The left side of a bar counter needs an upright wall that carries the edge of a 1.5 mm steel deck on a flat floor frame, under a leaning hand of 200 N and running beer; a few tens are needed a year. Taking x and y from the robot's vertical axis and z from the frame's top, in mm, the deck's edge passes in plan through (-127, 133), (-790, 290), (-745, -464) and (-440, -640), where other walls take over at both ends, and its upper face is the lower of two planes through (-139, -112, 175): one rises 0.21 along x and -0.06 along y, the other 0.03 and 0.25. An I/O module, 96 × 44 × 30, must come out through the wall on a 136 × 120 hatch with M4 screws 110 × 104 apart, centred 78 along from the first end and 66 up.

The wall follows three straight runs, so one strip with two folds does it: 304 stainless, 1.5 mm, laser cut. At this volume no tool is wanted, and a single strip leaves no corner seams to weld.

The middle of the sheet runs 3 mm inside the deck's edge, so the deck overhangs it. The folds turn 107° and 57° with a 2 mm inner radius. The top edge is cut to the deck's underside: about 161 mm high at the first end, 14 at the rear left corner, 68 at the next and 33 at the last. At each fold the edge stops 0.5 mm lower, so the bend does not hold the deck up.

The hatch only fits at the high end. Its outer top corner lies 146 mm along and 126 up, where the wall is 129 high. The opening is 122 × 84 with 10 mm corners: the module passes, and the hatch overlaps all round. Four 5.4 mm holes take clinch nuts, since 1.5 mm is too thin for an M4 thread.

The part in OpenSCAD (millimetres):

```openscad
// Skirt left. z = 0 is the floor frame's underside; the wall stands on the frame's top, at z = 5.

$fn = 96;
eps = 0.01;

FLOOR_T = 5;  // floor frame and arm plate
PLATE_T = 15;
MOUNT = FLOOR_T + PLATE_T;

APEX = [-139, -112, MOUNT + 160];
SHEET_T = 1.5;
LEFT = [0.21, -0.06];  // each facet's slope along x and y
RIGHT = [0.03, 0.25];
TOP = [0, -0.05];

function unit(v) = v / norm(v);

function level(slope, p) = APEX[2] + slope[0] * (p[0] - APEX[0]) + slope[1] * (p[1] - APEX[1]);

// The point at that x or y on the line where two facets meet.
function crease(a, b, x = undef, y = undef) =
    let (rate = -(a[0] - b[0]) / (a[1] - b[1]))
    is_undef(y) ? [x, APEX[1] + rate * (x - APEX[0])] : [APEX[0] + (y - APEX[1]) / rate, y];

GUARD_X = 300;
DECK_FRONT = -640;
HIP_END = crease(LEFT, RIGHT, x = -745);
CAP_LEFT = crease(LEFT, TOP, y = 133);

// The deck's edge along the skirt, with one more corner at each end.
DECK_EDGE = [[-40, 153], CAP_LEFT, [-790, 290], HIP_END, [-440, DECK_FRONT], [GUARD_X, DECK_FRONT]];

// The deck's edge moved in.
function inside_edge(inset, edge = DECK_EDGE) = [
    for (k = [1 : len(edge) - 2])
        let (a = unit(edge[k] - edge[k - 1]), b = unit(edge[k + 1] - edge[k]), s = a + b)
        edge[k] + [-s[1], s[0]] * inset / (1 + a * b)
];

SKIRT_INSET = 3;  // the skirts carry the deck
SKIRT_R = 2;
SKIRT_GAP = 1.6;
HATCH = [78, 66];  // the way to the I/O module
HATCH_WINDOW = [122, 84];
HATCH_R = 10;
HATCH_SCREWS = [for (x = [-1, 1], y = [-1, 1]) [x * 55, y * 52]];
CLINCH_HOLE = 5.4;

// The middle of the skirt's sheet in plan.
edge = inside_edge(SKIRT_INSET);
corners = [
    edge[0] + unit(edge[1] - edge[0]) * SKIRT_GAP,
    edge[1],
    edge[2],
    edge[3] + unit(edge[2] - edge[3]) * SKIRT_GAP
];

// How high the skirt's square-cut edge stands there: it touches the deck's underside.
function skirt_top(spot, way) = min([
    for (slope = [LEFT, RIGHT], side = [-1, 1])
        level(slope, spot + [-way[1], way[0]] * side * SHEET_T / 2)
            - SHEET_T * norm([1, slope[0], slope[1]])
]) - FLOOR_T;

// Each flat leg: its start, its way, its length, its height at both ends, and the turn that follows.
ways = [for (k = [0 : 2]) unit(corners[k + 1] - corners[k])];
turns = [0, for (k = [0 : 1]) atan2(cross(ways[k], ways[k + 1]), ways[k] * ways[k + 1]), 0];
back = [for (turn = turns) (SKIRT_R + SHEET_T / 2) * tan(abs(turn) / 2)];
legs = [
    for (k = [0 : 2])
        let (
            way = ways[k],
            a = corners[k] + way * back[k],
            b = corners[k + 1] - way * back[k + 1]
        )
        [a, way, norm(b - a), skirt_top(a, way), skirt_top(b, way), turns[k + 1]]
];

function skirt_bend_height(k) = min(legs[k][4], legs[k + 1][3]) - 0.5;

// The hatch's window and its screws, measured from the leg's start.
module skirt_holes() {
    translate(HATCH) {
        offset(r = HATCH_R)
            square(HATCH_WINDOW - 2 * [HATCH_R, HATCH_R], center = true);
        for (spot = HATCH_SCREWS)
            translate(spot) circle(d = CLINCH_HOLE);
    }
}

// Upright, with its x along the leg's way; its ends reach into the bends by eps.
module leg(k) {
    length = legs[k][2];
    x0 = k > 0 ? -eps : 0;
    x1 = k < len(legs) - 1 ? length + eps : length;
    rotate([90, 0, 0])
        linear_extrude(height = SHEET_T, center = true)
            difference() {
                polygon([[x0, 0], [x1, 0], [x1, legs[k][4]], [x0, legs[k][3]]]);
                if (k == 0) skirt_holes();
            }
}

module bend(k) {
    translate([legs[k][2], SKIRT_R + SHEET_T / 2, 0])
        rotate([0, 0, -90])
            rotate_extrude(angle = legs[k][5])
                translate([SKIRT_R, 0])
                    square([SHEET_T, skirt_bend_height(k)]);
}

union() {
    for (k = [0 : len(legs) - 1])
        translate([legs[k][0][0], legs[k][0][1], FLOOR_T])
            rotate([0, 0, atan2(legs[k][1][1], legs[k][1][0])]) {
                leg(k);
                if (k < len(legs) - 1) bend(k);
            }
}
```
